The first arm of a ceiling-hung SCARA; 500 a year. Datum: shoulder axis, arm's top face; elbow at x −250.

Shoulder, on top: a collar with an 86 mm spigot, six M6 on 100 mm from 0°, a 5 mm dowel at 150°. Elbow, underneath at level −60: a reducer with an 87 mm pilot, 7 mm high, twelve M4 on 102 mm from 15°. Above it a 110 mm stop housing seats at −26 on M5 at radius 49, at 60°, 150° and 210°.

A motor plate, 66 × 82 mm, seats at x −150, level −21: M4 on 26 × 70 mm, tensioner M3 at x −107, y ±8. Its belt runs to the elbow.

M3 threads: hood x −250 and −149, y ±61; 3 mm flush lid x −162, −82, 0, y ±63.5, and (63.5, 0); battery board x −78, y ±26, level −33. M4 earth stud: (−110, −20).

Cables cross inside. Elbow tilt 258 N m; stop 530 N m in a crash.

An arm loaded in tilt and twist wants a closed section, yet it must swallow a motor, a belt and cables. I make it a box, sand cast in A356 round a core, since no cutter could hollow it in one piece. It is heat treated to T6 and milled from both faces.

The outside is 390 × 140 × 60 mm with 1° of draft. Side walls are 6 to 7 mm, the deck 10 mm and the floor 12 mm at the elbow. The motor stands in a well with 5 mm walls, with a duct on each side; the harness takes one of them.

A round opening in the deck, 112 mm wide over the elbow, lets the stop housing in, and a 54 mm hole in the floor lies under the motor's pulley. An 82 mm hand hole under the shoulder serves the cables. The collar's screws pass up through their own 11 mm holes in the floor. Three cast bosses carry the stop housing.

The model, in build123d:

```python
"""First arm."""

import math
from dataclasses import dataclass
from functools import cache
from types import SimpleNamespace as Sizes
from build123d import *

UP, DOWN = (0, 0, 1), (0, 0, -1)
PITCH = {3: 0.5, 4: 0.7, 5: 0.8, 6: 1, 10: 1.5, 12: 1}  # ISO coarse; M12 is fine
DRILL_POINT = 140
LEAD_IN = 0.5
EDGE_BREAK = 0.4  # on the cut edges that a hand meets


def ring(d, count, first=0, x=0):
    return [(x + d / 2 * math.cos(a), d / 2 * math.sin(a)) for a in (math.radians(first + 360 * k / count) for k in range(count))]


def grid(length, width, x=0, y=0):
    return [(x + a * length / 2, y + b * width / 2) for a, b in ((-1, -1), (1, -1), (1, 1), (-1, 1))]


def both_sides(xs, y):
    return [(x, -y) for x in xs] + [(x, y) for x in reversed(xs)]


@dataclass
class Holes:
    """Like holes. kind: drilled, tapped, reamed, counterbored (a flat floor) or countersunk (d is the mouth)."""
    kind: str
    at: list
    along: tuple
    d: float
    depth: float
    through: bool = False

    @property
    def core(self):
        return round(self.d - PITCH[self.d], 2) if self.kind == "tapped" else self.d - 0.2 if self.kind == "reamed" else self.d

    @property
    def drilled_to(self):
        return self.depth + (0 if self.through else 2 * PITCH[self.d] if self.kind == "tapped" else 1 if self.kind == "reamed" else 0)


def holes(kind, spots, z, along, d, depth=0, through=False):
    return Holes(kind, [(x, y, z) for x, y in spots], along, d, depth, through)


def cut_holes(*groups):
    """Subtracts the holes from the part that is being built."""
    for h in groups:
        r, core = h.d / 2, h.core / 2
        if h.kind == "countersunk":
            half = [(0, -1), (r, -1), (r, 0), (0, r)]
        elif h.through or h.kind == "counterbored":
            half = [(0, -1), (r, -1), (r, h.depth + h.through), (0, h.depth + h.through)]
        else:
            step = [(core, h.depth), (core, h.drilled_to)] if core < r else []
            half = [(0, -1), (r, -1), (r, h.depth), *step, (0, h.drilled_to + core / math.tan(math.radians(DRILL_POINT / 2)))]
        tool = Solid.revolve(Face(Wire.make_polygon([(a, 0, b) for a, b in half])), 360, Axis.Z)
        add([tool.moved(Plane(p, z_dir=h.along).location) for p in h.at], mode=Mode.SUBTRACT)


def chamfered(corners):
    """Corners (r, z) or (r, z, chamfer) as a plain list of points."""
    points = []
    for before, corner, after in zip([corners[-1], *corners], corners, [*corners[1:], corners[0]]):
        if len(corner) == 2:
            points.append(corner)
            continue
        for other in (before, after):
            share = corner[2] / math.dist(other[:2], corner[:2])
            points.append(tuple(c + (o - c) * share for c, o in zip(corner[:2], other)))
    return points


def half_section(corners):
    """The sketch that a round piece is revolved from."""
    with BuildSketch(Plane.XZ) as section:
        with BuildLine():
            Polyline(*chamfered(corners), close=True)
        make_face()
    return section.sketch


def stadium(x0, x1, r, z=0):
    with BuildSketch(Plane.XY.offset(z)) as outline:
        with Locations(((x0 + x1) / 2, 0)):
            SlotCenterToCenter(abs(x1 - x0), 2 * r)
    return outline.sketch


ARM = 250  # J1 to J2, and J2 to the quill
Z_FLANGE = -20
Z_ARM_TOP, Z_ARM = -116.5, -176.5
Z_HOOD_TOP = -33.5
HOOD = Sizes(centres=101, r=56, rim_r=65, rim=4, wall=2.5, edge=4, draft=1, height=Z_HOOD_TOP - Z_ARM_TOP,
             knee=(66, 0), waist=(8, 34), toe=(-70, 67), knee_r=45, waist_r=250)  # x and drop of the roof's corners
HOOD_SCREWS = both_sides([0, HOOD.centres], 61)
J1_GEAR = Sizes(size=32, d=142, ring=24, neck=112, neck_to=37, hub=118, height=44, pilot=116, pilot_h=8, out_pilot=80, flex=82,
                shaft=45, bore=36, shaft_top=30, bearing=58, ring_circle=132, out_circle=100, screw=5, sleeve_circle=54,
                pulley_circle=41, top_oring=120, out_oring=84, sleeve_oring=38, filler=46, filler_at=135, oil=10, rpm=7000, grams=3100)
J2_GEAR = Sizes(size=25, d=110, ring=21.5, neck=86, neck_to=29, hub=90, height=33.5, pilot=87, pilot_h=7, out_pilot=62, flex=62,
                shaft=38, bore=29, shaft_top=17, bearing=48, ring_circle=102, out_circle=77, screw=4, sleeve_circle=44,
                pulley_circle=34, top_oring=90, out_oring=65, sleeve_oring=30, filler=35, filler_at=345, oil=6, rpm=7500, grams=1440)
GEAR_SCREWS = 12
GEAR_FIRST = 15
OUT_PILOT_H = 4
FACE_60 = Sizes(frame=60, pilot=50, circle=70, screw=4, shaft=14, shaft_length=30, key=5, flange=7, plate=(66, 82), slots=(26, 70))


@dataclass
class Teeth:
    """A pulley's rim for an S3M or S5M belt. The groove is that of JIS B 1857: two flank arcs about points of the pitch line, and round lips."""
    pitch: float
    count: int

    def __post_init__(self):
        under_cord, self.groove, depth, self.flank, self.lip = {3: (0.38, 1.95, 1.11, 1.98, 0.28), 5: (0.48, 3.25, 1.77, 3.31, 0.55)}[self.pitch]
        self.pitch_d = self.pitch * self.count / math.pi
        self.d = round(self.pitch_d - 2 * under_cord, 2)
        self.root = self.d - 2 * depth


def belt(pitch, driver, driven, length, width):
    """A stock belt on its two pulleys; its length sets their distance."""
    small, large = Teeth(pitch, driver), Teeth(pitch, driven)
    half = (length - pitch * (driver + driven) / 2) / 4
    distance = round(half + math.sqrt(half ** 2 - (large.pitch_d - small.pitch_d) ** 2 / 8), 1)
    return Sizes(driver=small, driven=large, distance=distance, width=width, back={3: 1, 5: 1.7}[pitch],
                 name=f"toothed belt {length}-S{pitch}M-{width}, rubber with glass cord")


J2_BELT = belt(5, 32, 32, 360, 15)
INPUT_PULLEY = Sizes(height=20, socket=4)
DOWEL = Sizes(d=5, length=12, tight=7, free=5)  # both holes are blind, so that it can't work out
PLATE_TRAVEL = 4
TENSIONER = Sizes(length=10, width=24, height=10, screws=16, gap=5)
STOP = Sizes(journal=26, core=26.5, rim=32, guard=34, track=41, tooth=30, block=30, corner=1.6, gap=0.3, end_play=0.5, play=0.1, over_pulley=1, lead_in=0.3, mouth=1, screw=5)
FINGERS = Sizes(count=6, slot=4, length=5, roof=2, room=2.2, corner=1.6, play=0.2)  # the sleeve's slotted end, and its pockets in the hub
J2_STOP = Sizes(gear=J2_GEAR, at=135, floor=2, height=6, hexagon=36, drive=9, finger_wall=2, neck=35)  # neck: the upper end of the stop's hub, above its tooth
HUB_UNDER = 3 + STOP.over_pulley  # from the input pulley's top, over its screws' heads
SLEEVE = Sizes(wall=1, end=10, taper=2, gap=1, flange=3, proud=INPUT_PULLEY.height + HUB_UNDER + FINGERS.length, mouth=1.5,
               heads=2, hole=3.6)  # ISO 273 coarse: the flange slips under its screws until the hexagon bears


def stop_floor(s):
    """The level of the track's floor, from the reducer's mounting face."""
    return s.gear.shaft_top - INPUT_PULLEY.socket + INPUT_PULLEY.height + STOP.over_pulley + s.floor


J2_STOP_Z = Z_ARM - Z_ARM_TOP + stop_floor(J2_STOP)
STOP_BOSS = Sizes(r=49, angles=(60, 150, 210), width=12, seat=J2_STOP_Z - J2_STOP.floor, stock=2, heads=5.2)  # in the first arm, under the J2 housing
J2_STOP_SCREWS = [ring(2 * STOP_BOSS.r, 1, angle)[0] for angle in STOP_BOSS.angles]


def gear_ring(gear, x=0):
    return ring(gear.ring_circle, GEAR_SCREWS, GEAR_FIRST, x)


def tensioner_x(face):
    return face.plate[0] / 2 + TENSIONER.gap + TENSIONER.length / 2


def tensioner_screws(x):
    return both_sides([x], TENSIONER.screws / 2)


Z_COLLAR = Z_FLANGE - J1_GEAR.height
COLLAR = Sizes(d=120, height=Z_COLLAR - Z_ARM_TOP, spigot=86, spigot_h=3, bore=76, seat=OUT_PILOT_H + SLEEVE.flange + SLEEVE.heads, under_heads=12)  # origin at its foot
COLLAR_SCREWS, COLLAR_DOWEL = ring(J1_GEAR.out_circle, 6), ring(J1_GEAR.out_circle, 1, 150)
ARM1 = Sizes(r=70, height=Z_ARM_TOP - Z_ARM, draft=1,  # the pattern's draft on the upright sides
             room_r=63, boss=4.5, boss_top=-44, fillet=3, deck=10, floor=12, lid_floor=-51,
             shaft_hole=82, top_hole=112, bevel=1.5, pulley_hole=54, hand_hole=82)
WELL = Sizes(front=-187, end_x=HOOD.centres - ARM, end_r=HOOD.rim_r - 6, half=44, corner=8, wall=5, shelf=-21, shelf_end=-103, under=-28,
             slot=59, belt_way=31, belt_top=-26)
BAY = Sizes(x=-90, length=40, width=66, corner=6, top=-33, wall=5)  # for the battery, behind the lid
DUCT = Sizes(inner=BAY.width / 2 + BAY.wall, y=-48.5, z=-38, lane=6)  # the harness takes the near one
LID = Sizes(front=-178, r=68, corner=12, t=3, gap=0.5)
LID_SCREWS = both_sides([-162, -82, 0], 63.5) + [(63.5, 0)]
J2_MOTOR_X = -ARM + J2_BELT.distance
PULLEY_HOLE_X = J2_MOTOR_X + 3  # it stays behind the lid, and bares the belt's rear bight
BOARD_SCREWS, BATTERY_HOLE, ARM1_STUD = both_sides([BAY.x + 12], 26), (BAY.x + (BAY.length + BAY.wall) / 2, 9), (-110, -20)
FLOOR_TOP, SPOT = ARM1.floor - ARM1.height, 1.5  # a spot face's depth in the cast skin
ARM1_HOLES = dict(
    collar=holes("drilled", COLLAR_SCREWS, 0, DOWN, 6.6, ARM1.deck, True),
    collar_seats=holes("counterbored", COLLAR_SCREWS, LID.t - ARM1.height, UP, 11, ARM1.height - LID.t - ARM1.deck + SPOT),  # with a way through the floor
    dowel=holes("reamed", COLLAR_DOWEL, 0, DOWN, DOWEL.d, DOWEL.free + 0.5),
    reducer=holes("drilled", gear_ring(J2_GEAR, -ARM), -ARM1.height, UP, 4.5, ARM1.floor, True),
    reducer_heads=holes("counterbored", gear_ring(J2_GEAR, -ARM), FLOOR_TOP, DOWN, 8, 3),
    stop=holes("tapped", [(x - ARM, y) for x, y in J2_STOP_SCREWS], STOP_BOSS.seat, DOWN, STOP.screw, 12.5),
    earth=holes("tapped", [ARM1_STUD], WELL.shelf, DOWN, 4, 7.5),
    hood=holes("tapped", [(x - ARM, y) for x, y in HOOD_SCREWS], 0, DOWN, 3, 7),
    lid=holes("tapped", LID_SCREWS, LID.t - ARM1.height, UP, 3, 8),
    board=holes("tapped", BOARD_SCREWS, BAY.top, UP, 3, BAY.wall, True),
    battery=holes("counterbored", [BATTERY_HOLE], LID.t - ARM1.height, UP, 14, 12),
    shelf=holes("tapped", grid(*FACE_60.slots, J2_MOTOR_X), WELL.shelf, DOWN, 4, 9),
    tensioner=holes("tapped", tensioner_screws(J2_MOTOR_X + tensioner_x(FACE_60)), WELL.shelf, DOWN, 3, 8))


def mouth(d, z, way, x=0):
    """The section of a lead-in chamfer where a bore opens at z and runs on along way."""
    with BuildSketch(Plane.XZ.shift_origin((x, 0, 0))) as section:
        Polygon((0, z), (d / 2 + LEAD_IN, z), (d / 2, z + way * LEAD_IN), (0, z + way * LEAD_IN), align=None)
    return section.sketch


def cut_bore(d, z0, z1, x=0):
    """Subtracts a bore that opens at z0, with its lead-in."""
    with Locations((x, 0, (z0 + z1) / 2)):
        Cylinder(d / 2, abs(z1 - z0), mode=Mode.SUBTRACT)
    revolve(mouth(d, z0, math.copysign(1, z1 - z0), x), Axis((x, 0, 0), UP), mode=Mode.SUBTRACT)


def edges_at(part, z):
    """The edges that lie in one level."""
    return part.edges().filter_by(Plane.XY).filter_by_position(Axis.Z, z - 0.01, z + 0.01)


def plate_outline(length, width, corner, x=0, y=0, z=0):
    with BuildSketch(Plane.XY.offset(z)) as outline:
        with Locations((x, y)):
            RectangleRounded(length, width, corner)
    return outline.sketch


def travel_slot(x, d, z=0):
    return stadium(x - PLATE_TRAVEL / 2, x + PLATE_TRAVEL / 2, d / 2, z)


def lid_outline(front, r, corner, z=0):
    """Square toward the elbow, round about J1."""
    with BuildSketch(Plane.XY.offset(z)) as outline:
        with BuildLine():
            Polyline((0, r), (front, r), (front, -r), (0, -r))
            ThreePointArc((0, -r), (r, 0), (0, r))
        make_face()
        fillet(outline.vertices().group_by(Axis.X)[0], corner)
    return outline.sketch


def well_outline(z=0):
    corner = WELL.end_x + math.sqrt(WELL.end_r ** 2 - WELL.half ** 2)
    with BuildSketch(Plane.XY.offset(z)) as outline:
        with BuildLine():
            sides = Polyline((corner, WELL.half), (WELL.front, WELL.half), (WELL.front, -WELL.half), (corner, -WELL.half))
            ThreePointArc(sides @ 1, (WELL.end_x + WELL.end_r, 0), sides @ 0)
        make_face()
        fillet(outline.vertices(), WELL.corner)
    return outline.sketch


def bay_outline(z=0):
    return plate_outline(BAY.length, BAY.width, BAY.corner, BAY.x, z=z)


def cored(outline, floor, top):
    """A part of the arm's hollow, with its upper and lower edges rounded."""
    with BuildPart() as room:
        extrude(outline.moved(Pos(0, 0, floor)), top - floor, UP)
        fillet(room.edges().filter_by(Plane.XY), ARM1.fillet)
    return room.part


def passage(x0, x1, y0, y1, floor, top):
    return cored(plate_outline(x1 - x0, y1 - y0, ARM1.fillet + 1, (x0 + x1) / 2, (y0 + y1) / 2), floor, top)


def opening_bevel():
    """It takes the lower edge off the deck's opening over the elbow, where the cables lie in a coil."""
    r, rise = ARM1.top_hole / 2 + ARM1.bevel, ARM1.deck / 2
    with BuildPart() as bevel:
        revolve(half_section([(0, -ARM1.deck - rise), (r, -ARM1.deck - rise), (r, -ARM1.deck), (r - rise, -rise), (0, -rise)]), Axis.Z)
    return bevel.part.moved(Pos(-ARM, 0, 0))


@cache
def arm_room():
    """All that the core leaves hollow: a room round each axis, the ducts between them, and the way of the J2 belt."""
    half, floor, behind_bay = ARM1.room_r, ARM1.lid_floor, BAY.x + BAY.length / 2 + BAY.wall
    front, back = WELL.front - 4 * WELL.wall, behind_bay + 4 * BAY.wall
    with BuildSketch() as round_well:
        add(stadium(-ARM, 0, half))
        split(bisect_by=Plane.YZ.offset(behind_bay), keep=Keep.BOTTOM)
        add(plate_outline(2 * (WELL.wall - WELL.front), 2 * (WELL.half + WELL.wall), WELL.corner + WELL.wall), mode=Mode.SUBTRACT)
        fillet(round_well.vertices().group_by(Axis.X)[-1], ARM1.fillet + 1)
    with BuildSketch() as round_bosses:
        add(round_well.sketch)
        with Locations(*[Pos(-ARM, 0) * Rot(0, 0, angle) for angle in STOP_BOSS.angles]):
            add(stadium(STOP_BOSS.r, 2 * STOP_BOSS.r, STOP_BOSS.width / 2), mode=Mode.SUBTRACT)
        fillet([v for v in round_bosses.vertices(Select.LAST) if math.hypot(v.X + ARM, v.Y) > half - 1], ARM1.fillet + 1)
    with BuildPart() as room:
        add([cored(round_bosses.sketch, FLOOR_TOP, -ARM1.deck - ARM1.fillet), cored(round_well.sketch, STOP_BOSS.seat + STOP_BOSS.stock, -ARM1.deck)])
        add(cored(lid_outline(behind_bay, half, WELL.corner), floor, -ARM1.deck))
        for y0, y1 in ((-half, -DUCT.inner), (DUCT.inner, half)):
            add(passage(LID.front, back, y0, y1, floor, WELL.under))
            add(passage(front, back, y0, y1, FLOOR_TOP, WELL.under))
            add(passage(WELL.shelf_end, back, y0, y1, floor, -ARM1.deck))
        add(passage(WELL.shelf_end, back, -half, half, WELL.under, -ARM1.deck))
        add([passage(x, BAY.x - BAY.length / 2 - BAY.wall, -WELL.belt_way, WELL.belt_way, z, WELL.belt_top) for x, z in ((front, FLOOR_TOP), (WELL.front, floor))])
        extrude(travel_slot(J2_MOTOR_X, WELL.slot, -ARM1.deck), ARM1.height / 2, DOWN)
        add(opening_bevel())
        with BuildSketch(Plane.XY.offset(ARM1.boss_top)):
            with Locations(*LID_SCREWS):
                Circle(ARM1.boss)
        extrude(amount=floor - ARM1.boss_top, mode=Mode.SUBTRACT)
    return room.part


with BuildPart() as arm:
    extrude(stadium(-ARM, 0, ARM1.r, -ARM1.height), ARM1.height, UP, taper=ARM1.draft)
    extrude(lid_outline(LID.front, LID.r, LID.corner, -ARM1.height), LID.t, UP, mode=Mode.SUBTRACT)
    chamfer(edges_at(arm, 0) + edges_at(arm, -ARM1.height), EDGE_BREAK)
    add(arm_room(), mode=Mode.SUBTRACT)
    extrude(well_outline(), -WELL.shelf, DOWN, mode=Mode.SUBTRACT)
    extrude(bay_outline(BAY.top), ARM1.height, DOWN, mode=Mode.SUBTRACT)
    cut_bore(COLLAR.spigot, 0, -ARM1.deck)
    cut_bore(J2_GEAR.pilot, -ARM1.height, J2_GEAR.pilot_h + 0.5 - ARM1.height, -ARM)
    cut_bore(ARM1.shaft_hole, -ARM1.height, FLOOR_TOP + 1, -ARM)
    cut_bore(ARM1.top_hole, 0, STOP_BOSS.seat, -ARM)
    for d, x in ((ARM1.pulley_hole, PULLEY_HOLE_X), (ARM1.hand_hole, 0)):
        cut_bore(d, LID.t - ARM1.height, FLOOR_TOP, x)
    cut_holes(*ARM1_HOLES.values())

result = arm.part
```
